Needed: the see-through body of a hand chopper, open at both ends, 200,000 a year. Heights are from its lower end.

- Holds at least 120 ml below the raised blade edge at 35 mm. The blade sweeps a radius of 33.2 mm.
- Tray: bore 78.1 mm round the foot; three bumps, centred at 7 mm, reach in to radius 38.2 mm and must click.
- Wiper plate: 76.8 mm across, 10.4 mm tall, lies loose at 41.8 mm and must turn.
- Bell: skirt 79.2 mm across, ending at 52.8 mm; an 85 mm flange rests on the cup at 59.5 mm. Three ribs on the skirt, 120 degrees apart, reach radius 40.7 mm between 52.8 and 56.2 mm. Each is 28 degrees long and ends in a 4 degree upright. A short twist must lock them. A pip above each rib, 5 degrees from the upright, reaches radius 40.2 mm.
- Food, oil, lemon, hot water.
- At most 95 mm across.

People need to see the food, so the cup is moulded in clear SAN, which is stiff and stands oils better than polystyrene.

The bore is 73.9 mm at the foot: 4,290 mm² × 35 mm gives 150 ml, with 3.7 mm round the blade. The walls are 1.8 mm, and 1.5 mm at the collar; below the ledges, the steel that forms them thins the wall to about 1.2 mm. Inside, the cup widens upward in steps, so a single core draws out of the top. The first step seats the wiper plate with 0.3 mm of play a side.

Three ledges at the rim, each 40 degrees long, hold the bell. Its ribs drop through the 80 degree gaps and twist 0.8 mm under the ledges until the uprights stop them. Pockets in the ledges receive the pips. A window below each ledge lets the mould's steel reach its underside without slides inside the cup; the price is a path for splashes.

The tray's groove runs all the way round, so the tray goes on at any angle. Two outside slides form it.

CAD program (CadQuery, mm):

```python
"""Cup."""

from math import cos, radians, sin, tan
import cadquery as cq

DIAMETER = 85
DRAFT = 0.6
PLAY, WIDE_PLAY = 0.2, 0.3  # a side, between small mouldings and between large ones
FLOOR = 2.5
BUMP_Z = 9.5
BUMP_H = 0.6
BUMP_W = 4
CUP_D, CUP_WALL, STEP_D, COLLAR_WALL = 77.5, 1.8, 81, 1.5
STEP_Z, COLLAR_Z, RIM_Z = 42.5, 53.5, 62
SEAT_Z, SHELF_Z = STEP_Z + CUP_WALL, COLLAR_Z + COLLAR_WALL
COLLAR_R = DIAMETER / 2 - COLLAR_WALL
CATCHES, CATCH_AT, LEDGE_ARC, LEDGE_W, LEDGE_H = 3, -58, 40, 1.1, 3
DETENT_AT, DETENT_H, DETENT_OVAL = 15, 0.6, (1, 2.2)  # pips that spring the collar out by 0.3 as they pass
LEDGE_R = COLLAR_R - LEDGE_W
SKIRT_R = LEDGE_R - WIDE_PLAY
DETENT_R = SKIRT_R + DETENT_H - DETENT_OVAL[0]
AXIS = (0, 0, 0), (0, 1, 0)  # of the cup, in the plane of a half section


def lean(height, angle=DRAFT):
    return height * tan(radians(angle))


def profile(*corners, z0=0, at=0):
    """A half section to revolve, from corners (r, z) or (r, z, fillet); z0 becomes the piece's zero."""
    points = [(c[0], c[1] - z0) for c in corners]
    section = cq.Sketch().polygon(points + points[:1])
    for r, z, radius in (c for c in corners if len(c) == 3):
        section = section.reset().vertices(cq.selectors.NearestToPointSelector((r, z - z0, 0))).fillet(radius)
    a = radians(at)
    plane = cq.Plane(origin=(0, 0, 0), xDir=(cos(a), sin(a), 0), normal=(sin(a), -cos(a), 0))
    return cq.Workplane(plane).placeSketch(section.reset())


def bump(slack=0):
    """Section of the tray's bumps, or of their groove in the cup: ramps both ways, so that a hand puts the tray on and takes it off."""
    foot = CUP_D / 2 + lean(BUMP_Z - FLOOR)
    crest, back = foot - BUMP_H - slack, foot + WIDE_PLAY + 0.1
    return [(back, BUMP_Z - BUMP_W / 2 - slack), (back, BUMP_Z + BUMP_W / 2 + slack), (crest, BUMP_Z + 0.4), (crest, BUMP_Z - 0.4)]


def ledge_window(at):
    """Opening under a ledge for the steel that forms it, which also shaves the step below"""
    top, low = RIM_Z - LEDGE_H, STEP_Z - 1
    return profile((LEDGE_R - lean(top - low), low), (COLLAR_R + lean(top - low), low), (COLLAR_R, top), (LEDGE_R, top),
                   z0=FLOOR, at=at).revolve(LEDGE_ARC, *AXIS)


def cup_inside():
    """The cup's bore, from the rim down."""
    bore, step = CUP_D / 2 - CUP_WALL, STEP_D / 2 - CUP_WALL
    return [(COLLAR_R, RIM_Z), (COLLAR_R - lean(RIM_Z - SHELF_Z), SHELF_Z, 0.4), (step, SHELF_Z), (step - lean(SHELF_Z - SEAT_Z), SEAT_Z, 0.4),
            (bore + lean(SEAT_Z - FLOOR), SEAT_Z), (bore, FLOOR)]


r, step, collar = CUP_D / 2, STEP_D / 2, DIAMETER / 2
cup = profile((r, FLOOR, 0.4), (r + lean(STEP_Z - FLOOR), STEP_Z, 0.4), (step - lean(COLLAR_Z - STEP_Z), STEP_Z, 0.8), (step, COLLAR_Z, 0.4),
              (collar - lean(RIM_Z - COLLAR_Z), COLLAR_Z, 1), (collar, RIM_Z), *cup_inside(), z0=FLOOR).revolve(360, *AXIS)
for i in range(CATCHES):
    at = CATCH_AT - LEDGE_ARC / 2 + i * 360 / CATCHES
    ledge = profile((LEDGE_R, RIM_Z - LEDGE_H), (COLLAR_R + 0.5, RIM_Z - LEDGE_H), (COLLAR_R + 0.5, RIM_Z), (LEDGE_R + lean(LEDGE_H), RIM_Z),
                    z0=FLOOR, at=at).revolve(LEDGE_ARC, *AXIS)
    cup = cup.union(ledge).cut(ledge_window(at))
cup = cup.cut(profile(*bump(0.05), z0=FLOOR).revolve(360, *AXIS))

# seats of the detents
seats = (
    cq.Workplane("XY", origin=(0, 0, RIM_Z - LEDGE_H - FLOOR))
    .polarArray(DETENT_R, CATCH_AT + DETENT_AT, 360, CATCHES)
    .ellipse(DETENT_OVAL[0] + 0.05, DETENT_OVAL[1] + PLAY)
    .extrude(LEDGE_H)
)

result = cup.cut(seats)
```
